At the end of each drone arm a motor stands upright, with its speed controller hanging beneath. Take the middle of the motor's seat as datum. The motor has four M4 threads on a 35 mm circle, and its shaft end needs clearance below. Its bell, 111 mm across, turns from 6 mm above the seat upwards and must run clear. The arm tube's mouth is centred 67.4 mm inboard and 1.1 mm above the seat; the tube rises at 6° towards the motor, is bored to 35.4 mm, and takes three M4 screws 24 mm inside its mouth, from the sides and below. The controller, 67 × 39 × 19 mm, must lose its heat upwards and has M3 ears 23.5 mm to each side. A cover below takes M3 screws 33.5 mm to each side. A cable with a plug needing 19 mm comes out of the tube to the controller. Thrust reaches 125 N and torque 3.9 N m. 400 a year.

One piece has to be a plug for the tube, a seat for the motor and a heat sink for the controller. I mill it from 7075 bar, which avoids a joint between spigot and plate.

The spigot is 35.34 mm in diameter and 32 mm long, tilted by the tube's 6°, with three M4 threads. It is bored 26 mm, and a 19 mm way at its end lets the plug through. From there a 34 × 20 mm window leads the cable down to the controller.

The plate is 6 mm thick and 38 mm wide. Beside the window only two 9 mm strips remain. Where they are 6 mm thick, thrust gives at most 125 N × 44 mm / 108 mm³ = 51 MPa. Towards the spigot they thicken to 11 mm.

The motor screws are countersunk from below, so the controller lies flat against the metal. A 12 mm wide cross arm, 76 mm long, carries the outer M3 threads without a wider plate. An 18 mm hole clears the shaft.

The part in CadQuery (millimetres):

```python
"""Motor mount."""

import math
import cadquery as cq

M4_CLEAR = 4.5
LEAD_IN = 0.5
ARM_D = 38
DIHEDRAL = 6
HINGE_R, MOTOR_R = 325, 650
TUBE_END = 259  # from the hinge, along the outer tube
CABLE_BORE = 26
MOTOR_LIFT = 26
MOTOR_PCD = 35
MOUNT_T, MOUNT_W, MOUNT_FACE, MOUNT_NOSE, MOUNT_WING = 6, 38, -58, 20, 38
MOUNT_RIB, MOUNT_RIB_END, MOUNT_HEAD = 11, -44, 12
MOUNT_WINDOW, MOUNT_CORNER, MOUNT_SHAFT_HOLE, MOUNT_SINK = (34, 20), 6.5, 18, 9
MOUNT_BORE_END, MOUNT_WAY, MOUNT_WAY_END = 2, 19, 18  # an XT60 plug passes
SPIGOT_D = 35.34
SPIGOT_L = 32
SPIGOT_SCREW = 24
SPIGOT_ANGLES = (90, 180, 270)
ESC_EAR_Y = 23.5
POD_BOSS_Y = 33.5


def polar(radius, angle):
    return radius * math.cos(math.radians(angle)), radius * math.sin(math.radians(angle))


def diagonals(radius):
    return [polar(radius, 45 + 90 * k) for k in range(4)]


run, rise = polar(TUBE_END, DIHEDRAL)
TUBE_MOUTH = (HINGE_R - MOTOR_R + run, 0, rise - MOTOR_LIFT)  # its end, seen from the motor
dx, dz = polar(1, DIHEDRAL)
OUTER_AXIS = (dx, 0, dz)  # the outer tube, seen from the hinge
TUBE_UP = (-dz, 0, dx)

along = cq.Plane(TUBE_MOUTH, TUBE_UP, OUTER_AXIS)  # across the tube, x up
side = cq.Plane(TUBE_MOUTH, OUTER_AXIS, (0, -1, 0))  # x along the tube, y up
top = cq.Plane(TUBE_MOUTH, OUTER_AXIS, TUBE_UP)  # x along the tube, normal up


def rod(diameter, start, end, plane):
    """A cylinder along the normal of a plane."""
    return cq.Workplane(plane).workplane(offset=start).circle(diameter / 2).extrude(end - start)


# plate with wings
mount = (
    cq.Workplane("XY")
    .center((MOUNT_FACE + MOUNT_NOSE) / 2, 0)
    .rect(MOUNT_NOSE - MOUNT_FACE, MOUNT_W)
    .extrude(-MOUNT_T)
    .union(cq.Workplane("XY").slot2D(2 * MOUNT_WING, 12, 90).extrude(-MOUNT_T))
    .edges("|Z")
    .edges(
        cq.selectors.BoxSelector(
            (MOUNT_FACE + 1, -MOUNT_W / 2 - 1, -MOUNT_T - 1),
            (MOUNT_NOSE + 1, MOUNT_W / 2 + 1, 1),
        )
    )
    .fillet(MOUNT_CORNER)
)

# rib with a round head
rib = (
    cq.Workplane("XY")
    .center((MOUNT_FACE + MOUNT_RIB_END) / 2, 0)
    .rect(MOUNT_RIB_END - MOUNT_FACE, MOUNT_W)
    .extrude(-MOUNT_RIB)
)
head = cq.Workplane(along).circle(ARM_D).circle(ARM_D / 2).extrude(MOUNT_HEAD)
mount = mount.union(rib).cut(head)

# spigot, up to the face of the plate
spigot = (
    cq.Workplane(side)
    .polyline(
        [
            (-SPIGOT_L, 0),
            (-SPIGOT_L, (SPIGOT_D - 1) / 2),
            (LEAD_IN - SPIGOT_L, SPIGOT_D / 2),
            (0, SPIGOT_D / 2),
            (0, ARM_D / 2),
            (15, ARM_D / 2),
            (15, 0),
        ]
    )
    .close()
    .revolve(360, (0, 0), (1, 0))
    .cut(cq.Workplane("YZ").workplane(offset=MOUNT_FACE).rect(2 * ARM_D, 2 * ARM_D).extrude(ARM_D))
)
mount = mount.union(spigot)

# window, from the spigot on
window = (
    cq.Workplane("XY")
    .center(MOUNT_FACE + MOUNT_WINDOW[0] / 2, 0)
    .rect(*MOUNT_WINDOW)
    .extrude(-MOUNT_RIB)
    .edges("|Z")
    .fillet(MOUNT_CORNER)
)
mount = mount.cut(window)

# way for the cables
mount = mount.cut(rod(CABLE_BORE, -SPIGOT_L, MOUNT_BORE_END, along)).cut(
    rod(MOUNT_WAY, 0, MOUNT_WAY_END, along)
)

# spigot screws
for angle in SPIGOT_ANGLES:
    screw = (
        cq.Workplane(top)
        .transformed(rotate=(angle, 0, 0), offset=(-SPIGOT_SCREW, 0, 0))
        .circle(4 / 2)
        .extrude(ARM_D)
    )
    mount = mount.cut(screw)

# motor screws, sunk from below
underside = cq.Workplane(cq.Plane((0, 0, -MOUNT_T), (1, 0, 0), (0, 0, -1)))
mount = (
    mount.copyWorkplane(underside)
    .pushPoints(diagonals(MOTOR_PCD / 2))
    .cskHole(M4_CLEAR, MOUNT_SINK, 90, MOUNT_T)
)
mount = (
    mount.copyWorkplane(cq.Workplane("XY"))
    .pushPoints([(0, way * y) for way in (-1, 1) for y in (ESC_EAR_Y, POD_BOSS_Y)])
    .hole(3, MOUNT_T)
)
mount = mount.cut(rod(MOUNT_SHAFT_HOLE, -MOUNT_T, 0, cq.Plane.XY()))  # clears the end of the shaft

result = mount
```
